Under the bed of a small lathe, this part pulls a steady rest down onto the ways.
- The gap between the ways is 26 mm wide. The ways are 15 to 22 mm thick, with flat undersides to pull against.
- An M8 bolt comes up through the middle of the part and the gap to a nut on top of the rest. Its hexagon head is 13 mm across flats and 5.3 mm high.
- The bolt's length lets the bearing face of its head sit anywhere from 17 to 30 mm below the top of the ways.
- The user tightens the nut from above with one spanner and cannot reach the head.
- Bolt pull: 6.2 kN.
- With the nut slackened a little, the rest must slide along the bed with this part still lined up.
- It lives among oil and chips. Yearly need: 3,000.

Neither the bolt nor the plate may turn, and nobody can hold them from below. So the plate has a tongue on top, 25 mm wide and 5 mm high, that runs in the 26 mm gap. A cross groove underneath, 13.2 mm wide and 3.5 mm deep, holds the bolt's hexagon.

The wings make the plate 38 mm wide, which gives about 6 mm of bearing under each way along 46 mm of bed. They are 7 mm thick. The groove's floor then lies 3.5 mm below the undersides, so the bolt head sits 18.5 to 25.5 mm down, inside its range.

Each wing takes 3.1 kN at 16 mm from the middle. Across the centre, with groove and hole taken out, that gives 3,100 x 16 / 820 = 60 MPa, easy for mild steel. All the steps are open, so the plate is sawn from flat bar and milled from two sides. The bolt hole is 9 mm.

CAD program (build123d, mm):

```python
"""Clamp plate."""

from build123d import *

CLAMP_HOLE = 9  # ISO 273 medium for M8
PLATE_L, PLATE_W, PLATE_T = 46, 38, 7
TONGUE_W, TONGUE_H = 25, 5
GROOVE_W, GROOVE_DEPTH, GROOVE_CHAMFER = 13.2, 3.5, 0.5  # straight walls keep the 13 mm hexagon from turning
ON_BASE = (Align.CENTER, Align.CENTER, Align.MIN)

with BuildPart() as plate:
    Box(PLATE_W, PLATE_L, PLATE_T, align=ON_BASE)
    Box(TONGUE_W, PLATE_L, PLATE_T + TONGUE_H, align=ON_BASE)
    Box(PLATE_W, GROOVE_W, GROOVE_DEPTH, align=ON_BASE, mode=Mode.SUBTRACT)
    chamfer(plate.edges().filter_by(Axis.X).group_by(Axis.Z)[0].sort_by(Axis.Y)[1:3], GROOVE_CHAMFER)
    Hole(CLAMP_HOLE / 2)

result = plate.part
```
